Two electric actuators raise and lower a mower's deck. The tail of each is pinned between a pair of these pieces, which stand on a flat steel ledge of the frame.

Requirements, from the pin's centre:

- The pin is 8 mm thick, lies crosswise, and sits 36 mm above the ledge.
- The actuator's eye is 20 mm wide and needs 0.5 mm of play on each side.
- The actuator points forward, 4 to 8 degrees upward. Its housing begins 14 mm ahead of the pin, is wider than the eye and reaches 20 mm below the pin's centre, so it blocks the space in front down to 16 mm above the ledge.
- The ledge is free for 100 mm behind the pin.
- Each actuator pulls forward with up to 1,900 N and pushes rearward with up to 2,300 N, shared by two pieces.
- Outdoors, wet and dusty.
- 2,400 a year.

The force tries to tip the piece about its foot, so the foot must be long. Forward there is room only for a toe less than 16 mm high, under the actuator's housing, so the front edge stops at 12 mm, 2 mm short of the housing. The foot runs 46 mm to the rear instead, and the back slopes up from it to the eye.

Each piece takes 1,150 N at a height of 36 mm, or 41 Nm. A foot 58 mm long in 4 mm plate has a section modulus of 2,240 mm3, which gives 18 MPa at the weld. The pin bears on its hole with 1,150 / (8 x 4) = 36 MPa.

It is a flat S355 blank, laser cut and welded to the ledge, with no bend. The hole is 8.4 mm, so the pin still enters two welded pieces. The same blank serves both sides of the eye.

The model, in build123d:

```python
"""Actuator lug."""

from math import atan2, cos, degrees, dist, radians, sin, tan
from build123d import *

T_BEAM = 4
LEDGE_Z = 342
TAIL_Z = 378


def polar(r, angle, about=(0, 0)):
    return about[0] + r * cos(radians(angle)), about[1] + r * sin(radians(angle))


def heading(a, b):
    return degrees(atan2(b[1] - a[1], b[0] - a[0]))


def turn_at(a, b, c):
    """Degrees by which the way a-b-c turns left at b."""
    return (heading(b, c) - heading(a, b) + 180) % 360 - 180


def closed(arcs):
    """A face from corners (point,) and arcs (start, middle, end), with straight lines between."""
    edges = []
    for here, after in zip(arcs, arcs[1:] + arcs[:1]):
        if len(here) == 3:
            edges.append(Edge.make_three_point_arc(*here))
        if dist(here[-1], after[0]) > 1e-6:
            edges.append(Edge.make_line(here[-1], after[0]))
    face = Face(Wire(edges))
    return face if face.normal_at().Z > 0 else -face


def outline(points):
    """A polygon; a third number rounds that corner."""
    arcs = []
    for a, b, c in zip(points[-1:] + points[:-1], points, points[1:] + points[:1]):
        if len(b) == 2:
            arcs.append((b,))
            continue
        turn, way = turn_at(a, b, c), heading(a, b)
        left = 90 if turn > 0 else -90
        start = polar(-b[2] * tan(radians(abs(turn) / 2)), way, b)
        centre = polar(b[2], way + left, start)
        arcs.append((start, polar(b[2], way - left + turn / 2, centre), polar(b[2], way - left + turn, centre)))
    return closed(arcs)


def holes(d, places):
    """A sketch of round holes."""
    return Sketch([Pos(*p) * Face(Wire.make_circle(d / 2)) for p in places])


def plate(face, t, cuts=()):
    """A flat piece on z = 0, less the sketches in cuts."""
    with BuildPart() as part:
        extrude(face, t, dir=(0, 0, 1))
        for cut in cuts:
            extrude(cut, t, dir=(0, 0, 1), mode=Mode.SUBTRACT)
    return part.part


foot = LEDGE_Z - TAIL_Z

result = plate(outline([(-46, foot), (12, foot), (12, 12, 11), (-7, 12, 11), (-46, foot + 4)]), T_BEAM, [holes(8.4, [(0, 0)])])
```
